A flat reducer takes its drive from the output side: the customer's motor shaft, 10 mm with a 3 mm key, plugs into your part, which brings the torque through the whole unit to a small sun gear at the back. That is 2 Nm at up to 3,000 rpm.

Distances run back from the output face.
- Front bearing 17 x 26 x 5, from 1.5 to 6.5, in an open recess. The shaft may stand 2 mm proud of the face.
- Carrier bore of 18 mm, from 7 to 15.5.
- Orbiting discs, from 16 to 28.4, with 14 mm eyes that move 1 mm off centre.
- Rear bearing 8 x 16 x 5, from 32.5 to 37.5, then a 0.5 mm shim.
- Sun gear from 38 to 43, with a hexagon bore 6 mm across flats, held by a 5 mm circlip.
- The lid's floor at 46.2.

The shaft must not be pulled out with the motor. 200 a year.

The shaft is thick where the motor enters and thin where the discs orbit. The front is a 19 mm hub with a 17 mm journal behind it. From 14 mm back it is 10 mm thick, which leaves 1 mm to the discs' eyes at full throw.

The bore is 10 mm and 14 deep. A slotting tool cannot stop against a blind floor, so a 13.8 mm relief near the bottom gives its chips room. It leaves 1.6 mm of wall under the journal. The keyway is 9 mm long, and the key, which stands 1.2 mm out of the motor's shaft, presses with 2,000/5/(9 × 1.2) = 37 N/mm².

The hub's shoulder stops on the front bearing. Against a pull, the sun, its shim and the rear bearing hold the shaft. The hexagon is 6.01 across flats for a press fit; taken as a 6 mm round it sees 16 × 2,000/(π × 6³) = 47 N/mm².

42CrMo4 is enough for that. The shaft is turned, the hexagon milled and the journals ground.

The model, in build123d:

```python
"""Drum input shaft. z = 0 lies midway between the two discs, 22.2 mm behind the output face, and z points towards that face."""

from collections import namedtuple
from functools import cache
from types import SimpleNamespace as Sizes
from build123d import *

EDGE = 0.3  # lead-in on turned edges, bored seats, reamed holes and the ends of teeth
GAP = 0.2  # running room between faces
FIRM = 0.01  # dowels, m6; smaller bearings' seats, k5 and M6
Clip = namedtuple("Clip", "thick groove lug back")
CLIP = {5: Clip(0.6, 4.8, 2.5, 1.1), 8: Clip(0.8, 7.6, 3.2, 1.5), 10: Clip(1, 9.6, 3.3, 1.8), 17: Clip(1, 16.2, 3.8, 2.3),
        20: Clip(1.2, 19, 4, 2.6), 30: Clip(1.5, 28.6, 5, 3.5)}  # DIN 471
KEYWAY = {10: (3, 1.4), 14: (5, 2.3)}  # DIN 6885: width, depth in the hub
Ring = namedtuple("Ring", "bore outer wide")  # bearings, seals and needle cages
BEARING = {"688": Ring(8, 16, 5), "698": Ring(8, 19, 6), "6800": Ring(10, 19, 5), "6901": Ring(12, 24, 6),
           "6803": Ring(17, 26, 5), "6903": Ring(17, 30, 7), "6804": Ring(20, 32, 7), "6004": Ring(20, 42, 12), "6806": Ring(30, 42, 7),
           "6708": Ring(40, 50, 6), "6709": Ring(45, 55, 6), "30202": Ring(15, 35, 11.75), "HK0808": Ring(8, 12, 8), "HK1210": Ring(12, 16, 10),
           "HK1214-RS": Ring(12, 18, 14)}
Needles = namedtuple("Needles", "d count wall seal")
NEEDLES = {"HK0808": Needles(1.5, 15, 0.5, 0), "HK1210": Needles(1.5, 21, 0.5, 0), "HK1214-RS": Needles(2, 17, 1, 2)}
Drive = namedtuple("Drive", "flats long tip tight")
TIP_LAND = 1  # beyond the circlip's groove
THRUST = 0.5  # hardened washers, which hold crank, cages and discs endwise where the crank runs in needle cups
CRANK_FLOAT, CUP_SUNK = 0.1, 0.1  # between the washers; the cups lie under the plates' faces, clear of them


def core(**sizes):
    c = Sizes(**sizes)
    c.half = c.disc + GAP  # from the middle to the main bearings
    c.back = c.half + c.main.wide
    c.crank_r = c.module * (c.sun + c.planet) / 2
    c.journal, c.cups = BEARING[c.crank_bearing], c.crank_bearing in NEEDLES
    c.face = c.half + THRUST * c.cups  # the inner faces of the carrier's two plates
    c.seat_deep = c.journal.wide + CUP_SUNK * c.cups
    c.cheek = c.half - CRANK_FLOAT / 2 * c.cups  # the eccentrics' outer faces
    c.ring_bore = 2 * c.pin_r + 0.3
    c.abut = c.main.bore + (c.main.outer - c.main.bore) * 0.3  # shoulder for the main bearing's inner ring
    c.rear = -c.back - c.lip  # the hold plate's rear face
    return c


SMALL = core(name="Small", pins=24, pin_r=31.5, pin=4, throw=1, disc=6, eye=14, main=Ring(55, 68, 7), lip=2.1, crank_bearing="HK0808", cage=Ring(12, 17, 6),
             module=0.5, sun=24, planet=48, drive=Drive(6, 5, 5, FIRM), gear_z=-15.8, post_r=19, post=10, post_long=4,
             screw=(4, 12), screws_at=(3,), dowel=(3, 12), dowel_at=-3.5)
RELIEF_LONG = 5  # chip room behind a blind keyway
SIXTEEN = tuple(22.5 * k for k in range(16))
BETWEEN = (56.25, 123.75, 236.25, 303.75)
E = Sizes(core=SMALL, face=22.2, head=65, rim=18.2, body=95, outer=95, flange=(18.2, -8.8), spigot=74, spigot_z=-15.2, seal=Ring(65, 80, 4), cord=1.5,
          bolt=3, bolt_r=44, bolts_at=SIXTEEN, screw=(3, 20), screw_r=42.5, screws_at=BETWEEN, grip=15,
          ring_z=-19.8, rear=-28.8, floor=-24, ledge=49, ledge_z=-21.6, port_r=28.5, ports_at=(90, 270), lid_spigot=4,
          rim_taps_at=(11.25, 33.75, 78.75, 281.25, 326.25, 348.75), seams=(7.2, -3.8),
          sinks=(11, 24, 3), taps=(5, 26, 6), taps_apart=30, dowels=(5, 23, 6), recess=28, recess_deep=1.5, bearing_z=15.7, eye=18,
          hub=19, hub_top=24.2, bore=10, bore_deep=14)


def journal_for(ring):
    return ring.bore + (FIRM if ring.bore > 10 else FIRM / 2)


def broken(profile):
    """A turned outline (diameter, z), listed counter-clockwise, with its outer corners chamfered; a third number is a chamfer of its own."""
    points, out = [complex(p[0] / 2, p[1]) for p in profile], []
    for k, p in enumerate(points):
        a, b = points[k - 1] - p, points[(k + 1) % len(points)] - p
        size = min(profile[k][2] if len(profile[k]) > 2 else EDGE, 0.45 * abs(a), 0.45 * abs(b))
        corner = size and p.real > 0 and (a.conjugate() * b).imag < -0.9 * abs(a) * abs(b)
        out += [p + size * a / abs(a), p + size * b / abs(b)] if corner else [p]
    return [(2 * p.real, p.imag) for p in out]


def section(profile):
    """The half section of a turned piece, to revolve about z."""
    with BuildSketch(Plane.XZ) as half:
        Polygon(*[(d / 2, z) for d, z in broken(profile)], align=None)
    return half.sketch


def keyway(bore, z):
    wide, deep = KEYWAY[bore]
    with BuildSketch(Plane.XY.offset(z)) as slot:
        Rectangle(bore / 2 + deep, wide, align=(Align.MIN, Align.CENTER))
    return slot.sketch


def groove(d, z, way=1):
    """A circlip's groove in a shaft of d, from z on in that way, as points of a rising outline."""
    low, high = sorted((z, z + way * (CLIP[d].thick + 0.1)))
    return [(d, low, 0), (CLIP[d].groove, low), (CLIP[d].groove, high), (d, high, 0)]


def tip_long(drive):
    return CLIP[drive.tip].thick + 0.1 + TIP_LAND


def hexagon_seat(drive, z, way):
    """The seat that becomes a hexagon, from its shoulder at z, in that way, to its lead-in."""
    seat, mouth, end = round(drive.flats * 1.12, 1), drive.flats - 2 * EDGE, z + way * drive.long
    return [(seat, z), (seat, end - way * (seat - mouth) / 2, 0), (mouth, end, 0)]


def gear_end(drive, z, way):
    """A shaft's end beyond the shoulder at z, in that way: the gear's seat, the circlip's groove and the tip."""
    clip = z + way * drive.long
    slot, end = groove(drive.tip, clip, way)[::way], clip + way * tip_long(drive)
    return [*hexagon_seat(drive, z, way), *slot[1:], (drive.tip, end), (0, end)][::way]


def flats_waste(flats, z):
    """What the mill takes off a round to leave a hexagon."""
    with BuildSketch(Plane.XY.offset(z)) as waste:
        Circle(flats * 0.6)
        RegularPolygon(flats / 2, 6, major_radius=False, mode=Mode.SUBTRACT)
    return waste.sketch


def hexagon_waste(drive, z):
    return flats_waste(drive.flats + drive.tight, z)


def keyed_bore(bore, z, deep, way):
    """A blind bore from z in that way, with chip room behind its keyway, from its floor to its mouth."""
    floor, room = z + way * deep, bore + 2 * KEYWAY[bore][1] + 1
    far, near = floor - way, floor - way * RELIEF_LONG
    return [(0, floor), (bore, floor), (bore, far, 0), (room, far), (room, near), (bore, near, 0), (bore, z, 0.5)]


HUB_RING, TAIL_RING = BEARING["6803"], BEARING["688"]
HUB_UNDER = E.bearing_z + HUB_RING.wide
HUB_END = E.hub_top - E.bore_deep - 2
TAIL_TOP = SMALL.rear + TAIL_RING.wide
DRUM_SHAFT = [*gear_end(SMALL.drive, SMALL.gear_z, -1), (journal_for(TAIL_RING), SMALL.gear_z, 0.1), (journal_for(TAIL_RING), TAIL_TOP), (10, TAIL_TOP), (10, HUB_END),
              (journal_for(HUB_RING), HUB_END), (journal_for(HUB_RING), HUB_UNDER), (E.hub, HUB_UNDER), (E.hub, E.hub_top, 0.5),
              *keyed_bore(E.bore, E.hub_top, E.bore_deep, -1)[::-1]]


@cache
def make_drum_input_shaft():
    with BuildPart() as shaft:
        revolve(section(DRUM_SHAFT), Axis.Z)
        extrude(keyway(E.bore, E.hub_top), RELIEF_LONG - E.bore_deep, mode=Mode.SUBTRACT)
        extrude(hexagon_waste(SMALL.drive, SMALL.gear_z), -SMALL.drive.long, mode=Mode.SUBTRACT)
    return shaft.part


result = make_drum_input_shaft()
```
